Seal wanted for the service hatch of a control cabinet that stands in welding and grinding dust. The opening is 540 x 500 mm with 8 mm corners, in a painted 6 mm wall.

The cover is flat 3 mm sheet, 600 x 560 mm, also with 8 mm corners. Twelve M6 screws hold it, 15 mm outside the opening's edge, in threads that go right through the wall into the cabinet. From the centre they lie at ±95 and ±285 mm across, and at ±88.3 and ±265 mm up and down, round the rim only. Between screws the sheet can bow by some tenths of a millimetre.

The cover comes off for service by one person, who has no hand free for a loose seal. Temperature is up to 50 °C. Forty a year.

Dust gets in wherever a screw hole lies outside the seal or a joint opens, so the gasket is one closed frame over the whole 30 mm rim. It measures 600 x 560 mm outside and 540 x 500 inside, and the screws pass through it. A narrow strip inside the screws would have only about 10 mm to lie on.

It is laser-cut from self-adhesive closed-cell foam, which needs no die at 40 a year. The adhesive keeps it on the cover when that is lifted away.

The foam is 3 mm thick and is squeezed to 2. That millimetre takes up the bow of the cover between screws up to 190 mm apart, without a force that would bend the sheet more. Nothing stops the screws there, and a firmly tightened M6 would crush the foam further and bow the sheet. So they are turned in evenly, a little at a time, only until the cover's outer face stands 5 mm off the wall at each screw.

The twelve holes are 7 mm, so the M6 threads don't drag the foam along as they turn.

The model, in FreeCAD:

```python
"""Hatch gasket."""

import FreeCAD as App
import Part
from FreeCAD import Vector

HATCH_W, HATCH_H, HATCH_LAP = 540, 500, 30
HATCH_SCREWS = [(u * (HATCH_W + HATCH_LAP) / 6, v * (HATCH_H + HATCH_LAP) / 6) for u in (-3, -1, 1, 3) for v in (-3, -1, 1, 3) if 3 in (abs(u), abs(v))]
GASKET_T = 3
CLEAR = {3: 3.4, 4: 4.5, 5: 5.5, 6: 6.6, 8: 9, 10: 11, 12: 13.5, 16: 17.5, 20: 22}  # ISO 273 medium


def rounded_plate(width, height, radius, thickness):
    plate = Part.makeBox(width, height, thickness, Vector(-width / 2, -height / 2, 0))
    corners = [e for e in plate.Edges if e.BoundBox.ZLength > thickness / 2]
    return plate.makeFillet(radius, corners)


def hatch_outline(thickness):
    outline = rounded_plate(HATCH_W + 2 * HATCH_LAP, HATCH_H + 2 * HATCH_LAP, 8, thickness)
    holes = [Part.makeCylinder(CLEAR[6] / 2 + 0.2, thickness + 2, Vector(x, y, -1)) for x, y in HATCH_SCREWS]
    return outline.cut(Part.makeCompound(holes))


opening = rounded_plate(HATCH_W, HATCH_H, 8, GASKET_T + 2).translated(Vector(0, 0, -1))
gasket = hatch_outline(GASKET_T).cut(opening)

result = gasket
Part.show(result)
```
